Four of these posts hold each of two suction heads away from the mounting plate of a robot tool.

- One end stands on the flat plate. The other stands on the inner face of a rectangular tube's far wall, 115 mm from the plate.
- On the way it passes through a 26 mm hole in the tube's near wall.
- An M8 screw runs through its whole length and clamps plate, post, tube wall and head together with up to 30 kN.
- The four posts under a head share the load, so their lengths must match.
- Everything here rides at the end of the arm: keep it light.
- Moulding hall with some water.
- 12,000 a year.

The post works only in compression, between two flat faces, so a plain length of thick-walled tube does the whole job. At 12,000 a year, a saw cut with no machining afterwards is the cheapest way to make it.

I take 25 mm tube with an 8 mm wall. The outside slides through the 26 mm hole with 0.5 mm all round, and the 9 mm bore clears the M8 screw. The section is 427 mm², so 30 kN gives 70 MPa, well below what 6061-T6 yields at. Aluminium keeps each post to about 0.13 kg.

Length is 115 mm, sawn square against a fixed stop so that the four under a head match. Because the post reaches the far wall, the screw clamps solid metal and can't crush the hollow tube. Tumbling removes the saw burrs, and anodising protects the surface from water.

The model, in build123d:

```python
"""Head pillar. It lies along X with its middle at the origin, so the end on the plate is at one end of X, 57.5 mm away."""

from types import SimpleNamespace as Sizes
from build123d import *

X, Y, Z = Vector(1, 0, 0), Vector(0, 1, 0), Vector(0, 0, 1)
PILLAR = Sizes(d=25, wall=8, length=115, hole=26, sink=9.5)


def at(x, y, z, way=Z):
    """A work plane through a point, looking along way."""
    return Plane((x, y, z), x_dir=Y if abs(way.X) > 0.999 else X - way * way.X, z_dir=way)


def outline(points, radius=0):
    with BuildSketch(mode=Mode.PRIVATE) as sketch:
        turn = sum(a[0] * b[1] - a[1] * b[0] for a, b in zip(points, points[1:] + points[:1]))
        Polygon(*(points if turn > 0 else points[::-1]), align=None)
        if radius:
            fillet(sketch.vertices(), radius)
    return sketch.sketch


def turned(profile, plane=Plane.XY, mode=Mode.ADD, radius=0):
    """Revolves (r, z) corners about the plane's normal. A third number chamfers that corner; radius rounds all off the axis."""
    with BuildSketch(mode=Mode.PRIVATE) as sketch:
        add(outline(chamfered(profile)))
        if radius:
            fillet([v for v in sketch.vertices() if v.X > 0], radius)
    revolve(Plane(plane.origin, x_dir=plane.x_dir, z_dir=-plane.y_dir) * sketch.sketch, Axis(plane.origin, plane.z_dir), mode=mode, clean=False)


def chamfered(profile):
    points = []
    for before, corner, after in zip(profile[-1:] + profile[:-1], profile, profile[1:] + profile[:1]):
        here = Vector(corner[:2])
        spots = [here + (Vector(p[:2]) - here).normalized() * corner[2] for p in (before, after)] if len(corner) > 2 else [here]
        points += [(p.X, p.Y) for p in spots]
    return points


def tube(outer, inner, z0, z1, plane=Plane.XY, mode=Mode.ADD):
    turned([(inner / 2, z0), (outer / 2, z0), (outer / 2, z1), (inner / 2, z1)], plane, mode)


def make_head_pillar():
    with BuildPart() as part:
        tube(PILLAR.d, PILLAR.d - 2 * PILLAR.wall, -PILLAR.length / 2, PILLAR.length / 2, at(0, 0, 0, X))
    return part.part


result = make_head_pillar(*())
```
